This pinion takes the drive off a tiny motor in a model servo. Measure heights from its lower end.

- The motor's shaft is 0.6 mm across and ends at height 1.0. Between 0.15 and 0.85 it has a light knurl, 0.62 mm over the crests. The motor's nose is 0.3 mm below the datum.
- It meshes at 4.0 mm centres with a 44-tooth wheel, module 0.15, shift -0.25, between heights 0.1 and 0.9. The wheel can float up by 0.15 mm. Reduction 44:9.
- Another wheel sweeps overhead at height 2.4.
- Motor torque is 0.2 mN m stalled and nearly 0.4 for a moment on reversing, in both directions, at up to 37,700 rpm.
- It must go on in one push, to the right depth, and stay.
- 500,000 a year.

Even at 0.4 / 0.675 = 0.6 N the teeth are hardly loaded; holding on to a 0.6 mm shaft is the real task. The bore is 0.59 mm, so the plain shaft stretches it by 1.7 % and the knurl's crests bite in. No glue is needed near the teeth.

Nine teeth of module 0.15 would be weak at the root without a shift. With +0.42 they leave 0.26 mm of wall round the bore.

The bore is blind and 1.0 mm deep. Its closed end stops on the shaft's tip and sets the height. The teeth run on over this cap to 1.9 mm, so they cover the wheel even when it floats up, and stay 0.5 mm under the wheel overhead.

It is moulded in acetal. A single point gate sits in the middle of the closed end, where a small mark touches nothing.

The part in CadQuery (millimetres):

```python
"""Motor pinion."""

import math
import cadquery as cq

LEAD_IN = 0.15
SLIP = 0.05
PRESSURE_ANGLE = 20
DEDENDUM, ROOT_ROUND, BACKLASH = 1.25, 0.3, 0.1  # in modules
MOTOR_PINION = (0.15, 9, 0.42, 0.95)
MOTOR_PINION_W, MOTOR_PINION_CAP, MOTOR_PINION_BORE = 1.0, 0.9, 0.59


def polar(radius, angle):
    return radius * math.cos(math.radians(angle)), radius * math.sin(math.radians(angle))


def bore(diameter, depth, lead_in=LEAD_IN):
    """A flat-bottomed hole that runs down from the origin, with a chamfer at its mouth."""
    return (
        cq.Workplane("XZ")
        .polyline([(0, 0), (0, -depth), (diameter / 2, -depth), (diameter / 2, -lead_in), (diameter / 2 + lead_in, 0)])
        .close()
        .revolve(360, (0, 0), (0, 1))
    )


def teeth(gear):
    """A spur gear's outline with a tooth on +x: involute flanks and fully rounded roots."""
    module, count, shift, addendum = gear
    pressure = math.radians(PRESSURE_ANGLE)
    pitch_r = module * count / 2
    base_r = pitch_r * math.cos(pressure)
    tip_r = pitch_r + module * (shift + addendum)
    root_r = pitch_r + module * (shift - DEDENDUM)
    form_r = max(root_r + module * ROOT_ROUND, base_r)
    thickness = module * (math.pi / 2 + 2 * shift * math.tan(pressure) - BACKLASH / 2)

    def half_angle(radius):
        roll = math.acos(base_r / radius)
        return math.degrees(thickness / (2 * pitch_r) + math.tan(pressure) - pressure - math.tan(roll) + roll)

    radii = [form_r + (tip_r - form_r) * part for part in (0, 0.15, 0.35, 0.65, 1)]
    step = 360 / count
    outline = cq.Workplane("XY").moveTo(*polar(form_r, -half_angle(form_r)))
    for k in range(count):
        rising = [polar(r, k * step - half_angle(r)) for r in radii]
        falling = [polar(r, k * step + half_angle(r)) for r in reversed(radii)]
        outline = (
            outline.threePointArc(rising[1], rising[2])
            .threePointArc(rising[3], rising[4])
            .threePointArc(polar(tip_r, k * step), falling[0])
            .threePointArc(falling[1], falling[2])
            .threePointArc(falling[3], falling[4])
            .threePointArc(polar(root_r, (k + 0.5) * step), polar(form_r, (k + 1) * step - half_angle(form_r)))
        )
    return outline.close()


# 0.01 tight on the shaft, whose light knurl bites into the bore; the closed top sets the depth
pinion = (
    teeth(MOTOR_PINION)
    .extrude(MOTOR_PINION_W + MOTOR_PINION_CAP)
    .cut(bore(MOTOR_PINION_BORE, MOTOR_PINION_W, SLIP).rotate((0, 0, 0), (1, 0, 0), 180))
)

result = pinion
```
